Posts hold the deck and the battery plate of a quadcopter apart; the electronics sit between them. Six go into each aircraft, which makes 60,000 a year.

1. Distance between the plates' faces: 24 mm, the same for all six, so that the battery plate lies flat.
2. An M3 screw enters each end on the axis. The longest reaches 8 mm into the post.
3. Two of the posts also hold an elastic antenna mount, whose jaws are 4.8 mm wide and should be spread by 0.2 mm.
4. Load: up to 55 N of compression on one post, in a full-throttle climb.
5. Outdoor use; every gram counts.

The jaws settle the diameter: 4.8 + 0.2 = 5 mm. Around an M3 thread that leaves a wall of 1 mm, or 12.6 mm2 of metal. At 55 N the stress is 4.4 MPa, so aluminium 6061-T6 has ample strength at about a third of steel's weight.

A plain round post suits a bar lathe, which faces, drills and taps it from 5 mm stock. At 60,000 a year the short cycle matters, so there are no flats or grooves.

Each end is threaded 9 mm deep, 1 mm more than the longest screw needs, in an 11 mm drilled hole that gives the tap room. The two holes leave 2 mm of solid metal in the middle. Chamfers of 0.2 mm take off the burr and help the jaws over the end.

The part in CadQuery (millimetres):

```python
"""Short standoff."""

import cadquery as cq

SHORT_POST, POST_D = 24, 5
POST_THREAD, POST_DRILL = 9, 11
length = SHORT_POST

post = cq.Workplane("XY").circle(POST_D / 2).extrude(length).edges("%CIRCLE").chamfer(0.2)
for end in (">Z", "<Z"):
    post = post.faces(end).workplane(origin=(0, 0, 0)).hole(2.5, POST_DRILL)
    post = post.faces(end).workplane(origin=(0, 0, 0)).hole(3, POST_THREAD)

result = post
```
